Design the first gear of a servo's train, the one on the motor shaft. Heights are from the motor's mounting face.

The shaft is 2 mm, with a knurl of 2.04 mm from 1.4 mm up to near its end at 3.5 mm. The pinion drives a brass wheel of 51 teeth, module 0.3, 20° pressure angle, profile shift -0.3, at 9.5 mm centres and 4.25 : 1. That wheel has a 1.2 mm face, nominally from 2.1 to 3.3 mm, and floats 0.3 mm in all, 0.1 mm down and 0.2 mm up. It is lowered into mesh from above after the motor is in place.

The pinion turns in a pocket 5 mm across, between the motor's boss at 1.2 mm and a roof at 3.7 mm. At 7.2 V the motor runs at 20,000 rpm free and gives 10 mN·m at stall. The teeth are greased. Yearly need: 50,000.

The ratio sets 12 teeth. Unshifted, so few teeth would be undercut by the hob, so the profile is shifted by +0.45. That also gives a root of 3.12 mm, which leaves 0.56 mm of wall round the 2 mm bore, and a tip of 4.47 mm, which clears the pocket.

At stall the tooth force is 10 / 1.8 = 5.6 N. With the wheel at its highest, 0.9 mm of its face is on full teeth. That makes about 60 MPa at the root, so hardened steel isn't needed. C360 brass rod is turned, reamed and hobbed, and the bore is pressed on the 2.04 mm knurl.

The pinion is 2.1 mm long, from 1.4 to 3.5 mm, so it reaches across the wheel's face wherever the wheel floats. The free end has a 0.3 mm bevel over which the wheel's teeth slide into mesh. Full teeth therefore end at 3.2 mm, and take 1.1 mm of the wheel's face nominally and 0.9 mm at its highest.

The model, in OpenSCAD:

```openscad
// Motor pinion. z = 0 is its lower end, 1.4 mm above the motor's mounting face; z runs toward the free end.

$fn = 96;
eps = 0.01;

LEAD_IN = 0.3;
gear_module = 0.3;
teeth = 12;
shift = 0.45;
pressure = 20;
BACKLASH = 0.02;  // off the teeth of each gear
GEAR_EDGE = 0.1;
BORE_EDGE = 0.2;
MOTOR_PINION_L = 2.1;
MOTOR_SHAFT_D = 2;

bore = MOTOR_SHAFT_D;
length = MOTOR_PINION_L;
tip = gear_module * (teeth + 2 + 2 * shift) / 2;
root = gear_module * (teeth - 2.5 + 2 * shift) / 2;
arc_steps = 12;

function polar(radius, angle) = radius * [cos(angle), sin(angle)];

// Involute function, in degrees.
function inv(angle) = tan(angle) * 180 / PI - angle;

// Half the angle that an involute tooth takes up at this radius.
function half_tooth(radius) =
    let (
        pitch_r = gear_module * teeth / 2,
        local = acos(min(1, pitch_r * cos(pressure) / radius)),
        thickness = gear_module * (PI / 2 + 2 * shift * tan(pressure)) - BACKLASH
    )
    thickness / 2 / pitch_r * 180 / PI + inv(pressure) - inv(local);

// Points of the arc from a through b to c, without c itself.
function arc(a, b, c) =
    let (
        turn = atan2(cross(b - a, c - b), (b - a) * (c - b)),
        chord = c - a,
        heading = atan2(chord[1], chord[0])
    )
    [for (i = [0 : arc_steps - 1])
        let (part = turn * i / arc_steps)
        a + polar(norm(chord) * sin(part) / sin(turn), heading - turn + part)];

// Involute teeth with rounded roots; one tooth points along +x.
// The teeth run just past the tip circle, where the blank ends them.
module gear_sketch() {
    step = 360 / teeth;
    foot = root + 0.2 * gear_module;
    flank = [for (r = [foot, (foot + tip) / 2, tip]) [r, half_tooth(r)]];

    polygon([
        for (k = [0 : teeth - 1])
            let (
                a = k * step,
                rise = [for (p = flank) polar(p[0], a - p[1])],
                fall = [for (p = flank) polar(p[0], a + p[1])]
            )
            each concat(
                arc(rise[0], rise[1], rise[2]),
                [
                    rise[2],
                    polar(tip + eps, a - flank[2][1]),
                    polar(tip + eps, a + flank[2][1])
                ],
                arc(fall[2], fall[1], fall[0]),
                arc(fall[0], polar(root, a + step / 2), polar(foot, a + step - flank[0][1]))
            )
    ]);
}

// The pinion's blank, bored; it takes its mate over a lead-in.
module blank() {
    rotate_extrude()
        polygon([
            [bore / 2, BORE_EDGE],
            [bore / 2 + BORE_EDGE, 0],
            [tip - GEAR_EDGE, 0],
            [tip, GEAR_EDGE],
            [tip, length - LEAD_IN],
            [tip - LEAD_IN, length],
            [bore / 2 + BORE_EDGE, length],
            [bore / 2, length - BORE_EDGE]
        ]);
}

intersection() {
    blank();
    translate([0, 0, -eps])
        linear_extrude(length + 2 * eps)
            gear_sketch();
}
```
